Job: a fixed axle for one wheel hub of a 10 t load mover, 1,200 a year. Datum: the inner wall's face toward the wheel, positive outward.

The inner wall is 13.5 thick with a 30 H7 bore. On the axle sits a stack of rings and two tapered bearings, 40 bore, from 0 to 153.55; it must be clamped against the inner wall by an M12 screw with a washer on that wall's back. The outer wall lies from 156.5 to 166.5, bored 48 H7, and a cap carries the same bore on to 173.5. These take radial load only.

Loads: the wheel, 67.5 in radius, gives 24.5 kN at 107.5, and 21 kN sideways in turns. A gear adds up to 50 kN at 21. Both reach the axle through bearings centred at 29.5 and 134.

It goes in from outside, and must come out years later.

Worst is the inner bearing. With the supports at −6.75 and 164.5, the inner wall gives up to 42 + 8 + 8 = 58 kN, and 58 kN × 36 mm = 2.1 kN m. On 40 mm that is about 330 MPa, so I take quenched and tempered 42CrMo4.

It goes in from one side, so each step is larger than the last: nose 30, seat 40, head 48. The head's shoulder stands at 153.55 and presses the stack on the wall. A short cone joins nose and seat inside the first ring, so the ring bears on the wall and not on the axle.

The nose ends 1 mm short of the wall's back. The washer therefore seats on the wall, and the screw really draws. The head ends at 172.5, 1 mm short of the cap's floor, and is free to slide.

Both ends are tapped M12, 24 deep, and the outer thread takes a puller. The part is turned, then nose, seat and head are ground in one holding to keep them in line.

CAD program (build123d, mm):

```python
"""Axle. Z = 0 is the nose's end, 12.5 behind the brief's datum, and Z points outward."""

from build123d import *

CHASSIS_W = 570
INNER_X, INNER_T, FACING = 105, 15, 1.5  # the inner wall: its back from the machine's centre line, its plate, and what is faced off toward the wheel
BAY_X = INNER_X + INNER_T - FACING
LEAD = 0.5  # lead-in on seats, bores and shaft ends
WHEEL_W = 90
WHEEL_X = 226
BEARING_BORE = 40
BEARING_W = 19
RING_W = 10
LONG_RING_W = 20
G6 = 0.02
INNER_CUP_X, OUTER_CUP_X = BAY_X + LONG_RING_W + BEARING_W, WHEEL_X + WHEEL_W / 2 + 1 - RING_W - BEARING_W  # the cups' shoulders
END_PLAY = 0.05
SPACER_L = OUTER_CUP_X - INNER_CUP_X + END_PLAY
HUB_END = INNER_CUP_X + SPACER_L + BEARING_W + RING_W
NOSE_D, NOSE_SHORT, NOSE_LEAD, AXLE_HEAD_D = 30, 1, 2, 48
PIN_X = INNER_X + NOSE_SHORT
END_SCREW = 12
END_TAP = 24
CAP_SEAT = 6
AXLE_L = CHASSIS_W / 2 + CAP_SEAT - PIN_X
UP = (Align.CENTER, Align.CENTER, Align.MIN)


def half_section(points):
    """A turned piece's section from (radius, z) corners, to be revolved about Z."""
    with BuildSketch(Plane.XZ) as section:
        with BuildLine():
            Polyline(*points, close=True)
        make_face()
    return section.sketch


def pin_section(seat_d, head_d, shoulder, length):
    """A fixed axle: a nose in the inner wall, a cone up to the bearing's seat, and a head that draws the bearing against the wall."""
    nose, seat, head, cone = (NOSE_D - G6) / 2, (seat_d - G6) / 2, (head_d - G6) / 2, BAY_X + LEAD - PIN_X
    return [
        (0, 0), (nose - NOSE_LEAD, 0), (nose, NOSE_LEAD), (nose, cone), (seat, cone + seat - nose), (seat, shoulder - PIN_X), (head - LEAD, shoulder - PIN_X),
        (head, shoulder - PIN_X + LEAD), (head, length - 1), (head - 1, length), (0, length),
    ]


AXLE_SECTION = pin_section(BEARING_BORE, AXLE_HEAD_D, HUB_END, AXLE_L)
section = AXLE_SECTION

with BuildPart() as pin:
    revolve(half_section(section), Axis.Z)
    with Locations((0, 0, 0), (0, 0, section[-1][1] - END_TAP)):
        Cylinder(END_SCREW / 2, END_TAP, align=UP, mode=Mode.SUBTRACT)

result = pin.part
```
